Under a robot's neck sits a bearing housing with a hollow spindle that turns the head 45 degrees each way. I need the part that closes the housing's lower end, keeps the bearing in and stops the head 5 degrees past its range.

Datum is the housing's end face, 55 mm in diameter. The bearing there is 37 mm outside; its inner ring and a shim, up to 30.6 mm across, turn with the spindle. So does a hard steel finger that starts 0.5 mm below the face. It is 4 mm thick and 8 wide, reaches a radius of 19.5 mm, and has a round middle of 16.4 mm radius. Screws of M3 come down through the housing on a 47 mm circle, at 45, 135, 225 and 315 degrees; the finger points to 0 when the head looks ahead. A hand may force the stop with 12 N m. 1,500 a year.

One flat ring can be lid, stop and nut at once. It is 4 mm S235 plate, laser cut, tapped and zinc plated, 55 mm outside like the housing. The 34 mm bore clears the shim and the finger's round middle, but still covers the rim of the 37 mm bearing over some 235 degrees. The finger's slot bares the rest; as more than half the rim is held, the bearing can't tip out.

The finger swings inside the plate's thickness, in an arc slot cut out to a radius of 20 mm. The slot runs 50 degrees each way, and its ends are parallel to the finger, so the finger lands flat and not on a corner. Contact is about 17.8 mm from the axis: 12 N m gives 674 N on some 2.6 × 3.5 mm, or 75 MPa, well under the steel's 235.

Four M3 threads in the plate take the long screws, so no nuts are needed where nobody can hold them. They keep 2 mm of steel between thread and slot. At the stop, the worst-placed screw sees about 128 + 169 = 300 N across it.

CAD program (CadQuery, mm):

```python
"""Neck cap. The origin is on the axis, in the middle of the plate's thickness; z points up, and the housing's end face lies at z = 2."""

import math
import cadquery as cq

TURN_RANGE = 45
OVERRUN = 5
THICK_T = 4
FINGER_W = 8
NECK = dict(od=37, outside=55, pcd=47, lip=34, swing=(-TURN_RANGE, TURN_RANGE))  # 6805


def polar(radius, angles=(45, 135, 225, 315)):
    return [(radius * math.cos(math.radians(a)), radius * math.sin(math.radians(a))) for a in angles]


joint = NECK

start, end = joint["swing"][0] - OVERRUN, joint["swing"][1] + OVERRUN

# The slot is the finger's sweep, with half a finger's width beyond each end
slot_r = joint["od"] / 2 + 1.5
spread = math.degrees(math.asin(FINGER_W / 2 / slot_r))
inner_start, inner_end = polar(FINGER_W / 2, (start - 90, end + 90))
outer_start, outer_mid, outer_end = polar(slot_r, (start - spread, (start + end) / 2, end + spread))
slot = (
    cq.Workplane("XY")
    .moveTo(*inner_start)
    .lineTo(*outer_start)
    .threePointArc(outer_mid, outer_end)
    .lineTo(*inner_end)
    .close()
    .extrude(THICK_T, both=True)
)

# Ring with its tapped holes
result = (
    cq.Workplane("XY")
    .circle(joint["outside"] / 2)
    .circle(joint["lip"] / 2)
    .pushPoints(polar(joint["pcd"] / 2))
    .circle(3 / 2)
    .extrude(THICK_T / 2, both=True)
    .cut(slot)
)
```
